- Removable cover for the front or back of a press head, taken off to reach the cylinder and valve.
- Datum: centre of the opening. The head is 330 mm wide, with 258 mm between its floor and roof plates.
- The side walls offer four M4 threads, at 150 mm to each side and 104 mm up and down.
- The panel lies 2 mm deep between the plates' edges and should end flush with them.
- The air valve inside exhausts into the head.
- No load but a leaning hand. Students touch the edges whenever it's off.
- Yearly need: 100.

The depth of 2 mm sets the sheet. DC01 steel is cheap, flat and takes paint well, and a laser cuts the outline and all holes in one go.

I keep the full 330 mm width but make the height 257 mm, so the panel has 1 mm of play between the welded plates and still goes in after coating. The four screw holes are 4.5 mm for M4, which takes up small errors in the welded frame.

Two 10 mm vents, 80 mm apart and 33 mm off the middle line, let the valve's exhaust out. The pattern is symmetrical from left to right, so one panel fits front and back. The outer edges are broken 0.3 mm by hand before coating.

CAD program (build123d, mm):

```python
"""Head panel."""

import math
from collections import namedtuple
from build123d import *

PITCH = {3: 0.5, 4: 0.7, 5: 0.8, 6: 1, 8: 1.25, 10: 1.5, 12: 1.75, 16: 2, 20: 2.5, 32: 1.5}
CLEAR = {3: 3.4, 4: 4.5, 5: 5.5, 6: 6.6, 8: 9, 10: 11, 12: 13.5, 16: 18}
LEAD_IN = 0.5
EDGE_BREAK = 0.3  # cut edges that a hand meets are dressed to this chamfer at the bench, before any coat
PLUG_THREAD = 18
Z = Vector(0, 0, 1)
Cut = namedtuple("Cut", "name kind plane spots size top bottom free lead_in", defaults=(0, LEAD_IN))


def corners(dx, dy, centre=(0, 0)):
    return [(centre[0] + i * dx / 2, centre[1] + j * dy / 2) for i, j in ((1, 1), (-1, 1), (-1, -1), (1, -1))]


def outline(points):
    """A closed wire through (x, y) corners; a third number rounds that corner."""
    spots, ends = [Vector(p[0], p[1]) for p in points], []
    for k, p in enumerate(points):
        a, b = (spots[k - 1] - spots[k]).normalized(), (spots[(k + 1) % len(spots)] - spots[k]).normalized()
        r, half = p[2] if len(p) > 2 else 0, math.radians(a.get_angle(b)) / 2
        back = r / math.tan(half) if r else 0
        ends.append((spots[k] + a * back, spots[k] + (a + b).normalized() * (r / math.sin(half) - r) if r else None, spots[k] + b * back))
    edges = []
    for (start, middle, end), following in zip(ends, ends[1:] + ends[:1]):
        if middle is not None:
            edges.append(Edge.make_three_point_arc(start, middle, end))
        if (following[0] - end).length > 1e-6:
            edges.append(Edge.make_line(end, following[0]))
    return Wire(edges)


def oblong(length, width, radius=0, centre=(0, 0)):
    return [(x, y, radius) for x, y in corners(length, width, centre)]


def prism(points, z0, z1, plane=Plane.XY):
    return Solid.extrude(plane.offset(z0) * Face(outline(points)), plane.z_dir * (z1 - z0))


def revolved(points, plane=Plane.XY):
    """The solid of a (radius, height) profile about the plane's normal."""
    return plane * Solid.revolve(Plane.XZ * Face(outline(points)), 360, Axis.Z)


def tap_drill(d):
    return round(d - PITCH[d] + 0.001, 1)


def swept(cut):
    """What one machined feature takes away."""
    top, bottom = cut.top, cut.bottom
    if isinstance(cut.size, tuple):
        return [prism(oblong(*cut.size, spot), bottom, top, cut.plane) for spot in cut.spots]
    r = cut.size / 2
    side = [(0, bottom), (r, bottom), (r, top), (0, top)]
    if cut.kind == "seat":
        side = [(0, bottom), (r, bottom), (r, top - cut.lead_in), (r + cut.lead_in, top), (0, top)]
    elif cut.kind == "socket":
        side = [(0, bottom - 0.6 * r), (r, bottom), (r, top - cut.lead_in), (r + cut.lead_in, top), (0, top)]
    elif cut.kind == "groove":
        side = [(r, bottom), (r + 40, bottom), (r + 40, top), (r, top)]
    elif cut.kind == "tap":
        core, floor = tap_drill(cut.size) / 2, bottom - 2 * PITCH[cut.size]
        side = [(0, floor - 0.6 * core), (core, floor), (core, bottom), (r, bottom), (r, top), (0, top)]
    elif cut.kind == "tap port":
        core, end = tap_drill(cut.size) / 2, top - PLUG_THREAD
        side = [(0, bottom - 0.6 * core), (core, bottom), (core, end), (r, end), (r, top), (0, top)]
    return [revolved(side, cut.plane.shift_origin(cut.plane.from_local_coords(spot))) for spot in cut.spots]


def machine(cuts):
    """Cuts the listed features out of the piece that is being built."""
    for cut in cuts:
        add(swept(cut), clean=False, mode=Mode.SUBTRACT)


def holes(name, spots, d, thickness, kind="drill"):
    """Holes through a plate that lies on z = 0."""
    return Cut(name, kind, Plane.XY, spots, d, thickness, 0)


def plate(points, thickness, cuts=()):
    with BuildPart() as part:
        with BuildSketch():
            add(Face(outline(points)))
        extrude(amount=thickness, dir=Z)
        if cuts:
            machine(cuts)
    return part.part


def dressed(piece, edges):
    """The piece with the edges broken that edges(part) picks."""
    with BuildPart() as part:
        add(piece)
        chamfer(edges(part), EDGE_BREAK)
    return part.part


def rims(part, axis=Axis.Z):
    """The edges round a sheet's outline and round its hand-sized openings, on the faces that look along the axis."""
    return [edge for face in part.faces().filter_by(axis) for wire in face.wires() if wire.length > 150 for edge in wire.edges()]


Housing = namedtuple("Housing", "width front back z0 z1 screws")
HEAD = Housing(330, 140, 750, 1160, 1418, 2)
SHEET_T = 2
SCREW_EDGE = 15
HEAD_HOLES = [(x, -33) for x in (-40, 40)]


def housing_screws(h):
    span = h.z1 - h.z0 - 50
    return [(side * (h.width / 2 - SCREW_EDGE), span * (k / (h.screws - 1) - 0.5)) for side in (-1, 1) for k in range(h.screws)]


def panel_cuts(h):
    return [holes("screws", housing_screws(h), CLEAR[4], SHEET_T), *([holes("vents", HEAD_HOLES, 10, SHEET_T)] if h is HEAD else [])]


h = HEAD

result = dressed(plate(oblong(h.width, h.z1 - h.z0 - 1, 2), SHEET_T, panel_cuts(h)), rims)
```
